- Purpose: keeps the ring magnet of a spindle motor from bursting at 40,000 rpm (4,189 rad/s).
- Magnet: samarium-cobalt, 30 mm outside, 20 mm bore, 36 mm long, 8,300 kg/m³. It is brittle and must stay in compression.
- Load: spinning alone would pull the magnet's bore with 0.82 × 8,300 × 4,189² × (0.015² + 0.22 × 0.010²) = 30 MPa.
- Room: the stator round it, on the same axis, has a bore of 32.6 mm. The motor's field crosses this space, so it should be small and nothing in it may lead the field aside.
- Assembly: the finished rotor goes in through bearing bores of 34 mm.
- Surroundings: dry air inside a water-cooled motor.
- Quantity: 300 a year, two for each machine.

The magnet can't bear tension, so the sleeve must squeeze it harder than speed pulls it apart. That takes a thin, strong ring fitted with interference. Magnetic steel would lead the field round the magnet instead of across to the stator. I use titanium grade 5, which is non-magnetic, strong and light.

It is turned from tube to 32 mm outside and 36 mm long, the magnet's full length. That leaves 0.3 mm to the stator on each side. The bore is ground to 29.94 mm, 0.06 mm under the magnet, so the wall is 1.03 mm.

The fit stretches the sleeve to at most 114,000 × 0.06 / 30 = 228 MPa, well below the alloy's yield of about 830 MPa. It presses with 228 × 1.03 / 15 = 15.7 MPa on a rigid magnet, or about 13 MPa with the magnet's own give. The magnet's bore is then squeezed by 2 × 13 × 15² / (15² - 10²) = 47 MPa, against the 30 MPa of pull.

Heated to 280 °C, the sleeve would grow by 0.067 mm. That is only 0.007 mm more than the fit, and so thin a ring cools on the magnet and would seize partway. I heat it to 400 °C instead: it grows by 8.6e-6 × 380 × 30 = 0.098 mm and slips on with 0.04 mm of play. It weighs 16 g against the magnet's 117 g, so the magnet stays below 100 °C.

The model, in CadQuery:

```python
"""Rotor sleeve. z runs back along the shaft from the saw blade; magnet and sleeve start at 335."""

import cadquery as cq

ROTOR_D = 30
SLEEVE_D = 32
STATOR_AT = 335
STATOR_L = 36
SLEEVE_SHRINK = 0.06

# shrunk on, it holds the magnet in compression at full speed
sleeve = (
    cq.Workplane("XY", origin=(0, 0, STATOR_AT))
    .circle(SLEEVE_D / 2)
    .circle((ROTOR_D - SLEEVE_SHRINK) / 2)
    .extrude(STATOR_L)
)

result = sleeve
```
